Under the tail of our spraying drone we need one piece that carries two whip antennas, the battery socket and a current sensor.

Datum: midway between two fixed posts, x toward the tail, y sideways. The posts end in flat faces 10 mm across with M4 threads, and stand at y = ±45; your part bolts up against them. The antennas stand upright at y = ±165, on 6.3 mm threaded stubs 11 long with a 2 mm nut underneath. The socket hangs below by M3 threads at x = -45 and -33, y = 153, and the sensor by one at x = -61, y = 153. Both are up to 18 wide in y.

Pulling the battery plug puts up to 100 N on the socket, toward the tail, 21 below your part's underside. Spray and washing water reach everything. 300 a year.

The plug's pull decides this part. It acts 108 mm outboard of the nearer post, so the bar bends in its own plane with 100 N x 108 mm = 10.8 N m. A bar 16 wide and 5 thick has about 209 mm³ left at the post's hole, which gives 52 MPa. The pull also twists the bar, because it acts 23.5 below mid-thickness: 2.35 N m, or some 22 MPa in shear. 6061-T6 carries both easily.

All the fixings lie in one plane, so it is a flat laser-cut piece, anodised. The bar is 346 long with round ends about the antenna holes. A tab of the same width runs 69 forward at y = 153 and takes the socket's two screws and the sensor's one in a row.

Thickness also suits the antennas: 5 of bar and 2 of nut leave 4 of the 11 mm stub to spare. Holes are 6.5 for the antennas, 4.5 at the posts and 3.6 on the tab.

CAD program (FreeCAD, mm):

```python
"""Antenna bar. Its tab carries the power socket and the current sensor."""

import FreeCAD as App
import Part
from FreeCAD import Vector

CLEAR = {3: 3.4, 4: 4.5, 5: 5.5, 6: 6.6}  # ISO 273 medium
ANTENNA_X = 113
ANTENNA_Y = 165
ANTENNA_BAR_W, ANTENNA_BAR_T = 16, 5
BAR_POSTS = [(ANTENNA_X, y) for y in (45, -45)]
POWER_PLUG_AT = (86, 153, -72)
POWER_SOCKET_SCREWS = ((68, 153), (80, 153))
SENSOR_X = 52
SENSOR = (8, 18, 23)


def drill(shape, points, d, z0, z1):
    for x, y in points:
        shape = shape.cut(Part.makeCylinder(d / 2, z1 - z0, Vector(x, y, z0)))
    return shape


tab_y, tab_len = POWER_PLUG_AT[1], ANTENNA_X - SENSOR_X + SENSOR[0]
r = ANTENNA_BAR_W / 2
outline = Part.Wire([
    Part.LineSegment(Vector(r, -ANTENNA_Y, 0), Vector(r, ANTENNA_Y, 0)).toShape(),
    Part.Arc(Vector(r, ANTENNA_Y, 0), Vector(0, ANTENNA_Y + r, 0), Vector(-r, ANTENNA_Y, 0)).toShape(),
    Part.LineSegment(Vector(-r, ANTENNA_Y, 0), Vector(-r, -ANTENNA_Y, 0)).toShape(),
    Part.Arc(Vector(-r, -ANTENNA_Y, 0), Vector(0, -ANTENNA_Y - r, 0), Vector(r, -ANTENNA_Y, 0)).toShape(),
])
bar = Part.Face(outline).extrude(Vector(0, 0, ANTENNA_BAR_T))

tab = Part.makeBox(tab_len, ANTENNA_BAR_W, ANTENNA_BAR_T, Vector(-tab_len, tab_y - r, 0))
corners = [e for e in tab.Edges
           if abs(e.CenterOfMass.z - ANTENNA_BAR_T / 2) < 1e-6 and e.CenterOfMass.x < -tab_len / 2]
tab = tab.makeFillet(3, corners)
bar = bar.fuse(tab).removeSplitter()

bar = drill(bar, [(x - ANTENNA_X, y) for x, y in (*POWER_SOCKET_SCREWS, (SENSOR_X, tab_y))], 3.6, 0, ANTENNA_BAR_T)
bar = drill(bar, [(0, y) for x, y in BAR_POSTS], CLEAR[4], 0, ANTENNA_BAR_T)
bar = drill(bar, [(0, ANTENNA_Y), (0, -ANTENNA_Y)], 6.5, 0, ANTENNA_BAR_T)  # SMA bulkhead

result = bar
Part.show(result)
```
